I need the short rib that holds up a rail cart's deck plate between two cross members. Datum: the back of the first cross member, at mid-height. That member is a channel, 160 mm high, 80 mm wide and 12 mm thick all over, open toward the rib. The next member's flat back stands 494 mm from the datum. The deck's underside lies level with the channels' tops, 80 mm above the datum.

Loads stand anywhere on the deck; count on 18 kN at the middle of one rib. The frame works indoors in grit and is painted as a whole. We use 660 a year.

The rib has to carry 18 kN over 482 mm, from the inside of one channel's web to the back of the next. That is 18 x 482 / 4 = 2.2 kN m. A plate 12 mm thick and 160 mm deep takes it at 42 MPa without help from the deck, so S235 is enough.

It is a flat laser-cut piece, welded in. Full depth lets it touch the deck and end level with the channels' undersides. Up to 80.5 mm from the datum it is only 135 mm deep and slides between the flanges, 136 mm apart, with 0.5 mm to spare above and below. Its two inner corners are cut off by 10 mm to stay clear of the channel's inside corners. The far end is square and butts against the next member. The outline is symmetrical top to bottom, so it can't be fitted upside down.

The model, in build123d:

```python
"""Deck rib."""

from build123d import *

PLATE = 12
BAY = 494  # pitch of the cross members
CHANNEL_H, CHANNEL_W = 160, 80
RIB_PLAY = 0.5


def outline(corners, plane=Plane.XY):
    """A closed sketch through corners (u, v), or (u, v, radius) where one is rounded."""
    with BuildSketch(plane) as sketch:
        Polygon(*[c[:2] for c in corners], align=None)
        for u, v, radius in [c for c in corners if len(c) == 3]:
            fillet(sketch.vertices().sort_by_distance((u, v, 0))[0], radius)
    return sketch.sketch


half, inner, step = CHANNEL_H / 2, CHANNEL_H / 2 - PLATE - RIB_PLAY, CHANNEL_W + RIB_PLAY
upper = [(BAY, half), (step, half), (step, inner), (PLATE + 10, inner), (PLATE, inner - 10)]
with BuildPart() as piece:
    extrude(outline([*upper, *[(x, -y) for x, y in reversed(upper)]]), amount=PLATE / 2, both=True)

result = piece.part
```
